Design the plate that closes a robot's shoulder cheek, carries the servo motor and holds the still side of the reducer behind it against 15,000 N·m at peak; the robot uses two, so 800 a year. From the cheek's outer face as datum, the cheek is Ø490 with a Ø428 bore and twelve M12 threads on a 458 circle, and the reducer's Ø330 end lies 23 mm inside, with twenty M16 threads on a 292 circle and, at 0° on that circle, a 10 mm hole for the diamond head of a locating pin that is pressed into the plate. Both circles of threads start half a step from 0°, the cheek's at 15° and the reducer's at 9°. The motor's 174 mm square flange sits level with the datum on a 114.3 pilot and four M12 screws on a 200 circle, its Ø55 input sleeve runs through an 8 mm wide seal of 72 outside, and grease must go in, and air out, with the motor in place.

Three round parts must share one axis, so all three pilots are machined in one piece. At 800 a year a dished disc suits sand casting in ductile iron, with only its seats, faces and holes cut.

A 31 mm deep spigot, 0.06 mm under the Ø428 bore, centres the plate in the cheek. Its back has a Ø330 recess 8 mm deep for the reducer, which leaves the middle 23 mm thick. The front is faced level with the cheek for the motor, inside a rim 28 mm thick. The rim takes the screw heads in 13 mm counterbores, with 15 mm of iron beneath.

At peak torque, the screws on the 292 circle carry 15,000 / 0.146 / 20 = 5.1 kN each, and those on the 458 circle 5.5 kN.

The centre steps from 114.3 to 72 for the seal, then to 62, so a shoulder backs the seal. The grease and vent holes lie 112 mm out, clear of the motor's flange. Six M8 threads in the rim take guards.

The part in CadQuery (millimetres):

```python
"""Motor plate."""

import math
import cadquery as cq

STOCK, LEAD = 3, 0.8
PILOT_PLAY = 0.03  # off each spigot; the seats are H7
DOWEL_D, DOWEL_L, DOWEL_GRIP = 10, 24, 0.02  # a dowel clocks each reducer, half in each side
PITCH = {3: 0.5, 4: 0.7, 5: 0.8, 6: 1, 8: 1.25, 10: 1.5, 12: 1.75, 16: 2, 20: 2.5, 24: 3}
TAP_DRILL = {3: 2.5, 4: 3.3, 5: 4.2, 6: 5, 8: 6.8, 10: 8.5, 12: 10.2, 16: 14, 20: 17.5, 24: 21}
CLEAR = {3: 3.4, 4: 4.5, 5: 5.5, 6: 6.6, 8: 9, 10: 11, 12: 13.5, 16: 17.5, 20: 22}
CHEEK_OUT = 255
CHEEK_D = 490
CHEEK_BORE = 428
PLATE_T, PLATE_PCD, PLATE_N, PLATE_SPIGOT_D = 28, 458, 12, CHEEK_BORE - 2 * PILOT_PLAY
ARM_CARRIER_D, ARM_CARRIER_FACE, ARM_CARRIER_PCD, ARM_CARRIER_N = 330, 232, 292, 20
MAIN_MOTOR = dict(pilot=114.3, pcd=200)


def turned(*corners):
    """A round piece about Z from its half section: corners (radius, z)."""
    return cq.Workplane("XZ").polyline(corners).close().revolve(360, (0, 0, 0), (0, 1, 0))


def seat(steps, lead=LEAD):
    """A stepped bore under a place, with a lead-in at its mouth."""
    corners, top = [(0, 0), (steps[0][0] / 2 + lead, 0)], lead
    for d, depth in steps:
        corners += [(d / 2, -top), (d / 2, -depth)]
        top = depth
    return turned(*corners, (0, -top))


def tapped(size, depth):
    """A blind tapped hole under a place; the drill runs three pitches further."""
    r, floor = TAP_DRILL[size] / 2, depth + 3 * PITCH[size]
    return turned((0, 0), (size / 2, 0), (size / 2, -depth), (r, -depth), (r, -floor), (0, -floor - r * math.tan(math.radians(20))))


def pointed(d, depth):
    """A blind hole under a place; it ends in the drill's point."""
    return turned((0, 0), (d / 2, 0), (d / 2, -depth), (0, -depth - 0.3 * d))


PLATE_SEAT, PLATE_BACK, PLATE_PORT_R = ((MAIN_MOTOR["pilot"], 6), (72, 15), (62, 23)), -31, 112
PLATE_FLOOR = ARM_CARRIER_FACE - CHEEK_OUT
PLATE_RECESS, PLATE_DOWEL = ((ARM_CARRIER_D, PLATE_FLOOR - PLATE_BACK),), (ARM_CARRIER_PCD / 2, 0, PLATE_FLOOR)


def motor_plate_body():
    r = CHEEK_D / 2
    body = turned(
        (27, PLATE_FLOOR - STOCK), (160, PLATE_FLOOR - STOCK), (161, PLATE_BACK - STOCK),
        (CHEEK_BORE / 2 + 3, PLATE_BACK - STOCK), (CHEEK_BORE / 2 + 4, -STOCK), (r, -STOCK),
        (r - 1, PLATE_T), (210, PLATE_T), (207, 17), (190, 17), (182, STOCK), (27, STOCK), (26, -STOCK),
    )
    body = body.edges("%CIRCLE").filter(lambda e: round(e.radius()) in (CHEEK_BORE / 2 + 4, r - 1, 210, 207)).fillet(3)
    body = body.edges("%CIRCLE").filter(lambda e: round(e.radius()) in (190, 182)).fillet(4)
    notches = (
        cq.Workplane("XY", origin=(0, 0, PLATE_T + 1))
        .pushPoints([(0, PLATE_PCD / 2), (0, -PLATE_PCD / 2)])
        .rect(64, 60)
        .extrude(-9, taper=15)
    )
    return body.cut(notches)  # notches in the rim


top = cq.Workplane("XY", origin=(0, 0, PLATE_T))
face = cq.Workplane("XY")
back = cq.Workplane("XY", origin=(0, 0, PLATE_BACK))

# turning
r = PLATE_SPIGOT_D / 2
part = (
    motor_plate_body()
    .copyWorkplane(back)
    .split(keepTop=True)
    .cut(turned((r - LEAD, PLATE_BACK), (260, PLATE_BACK), (260, 0), (r, 0), (r, PLATE_BACK + LEAD)))
    .cut(seat(PLATE_RECESS).rotate((0, 0, 0), (1, 0, 0), 180).translate((0, 0, PLATE_BACK)))
    .cut(cq.Workplane("XY").circle(340 / 2).extrude(2 * STOCK + 2))
    .cut(seat(PLATE_SEAT))
)

# rim screws
part = (
    part.copyWorkplane(top)
    .polarArray(PLATE_PCD / 2, 180 / PLATE_N, 360, PLATE_N)
    .cboreHole(CLEAR[12], 20, 13)
)
guard_hole = tapped(8, 14).val()
part = part.cut(
    cq.Workplane("XY", origin=(0, 0, PLATE_T))
    .polarArray(PLATE_PCD / 2, 0, 360, 6)
    .eachpoint(lambda loc: guard_hole.moved(loc), True)
)  # for guards

# reducer screws and dowel
part = (
    part.copyWorkplane(face)
    .polarArray(ARM_CARRIER_PCD / 2, 180 / ARM_CARRIER_N, 360, ARM_CARRIER_N)
    .hole(CLEAR[16], 30)
    .cut(pointed(DOWEL_D - DOWEL_GRIP, DOWEL_L / 2 + 2).rotate((0, 0, 0), (1, 0, 0), 180).translate(PLATE_DOWEL))
)

# motor screws and ports
part = (
    part.copyWorkplane(face)
    .polarArray(MAIN_MOTOR["pcd"] / 2, 45, 360, 4)
    .hole(12, 30)
    .copyWorkplane(face)
    .pushPoints([(PLATE_PORT_R, 0)])
    .hole(6, 30)
    .copyWorkplane(face)
    .pushPoints([(-PLATE_PORT_R, 0)])
    .hole(8, 30)
)

result = part
```
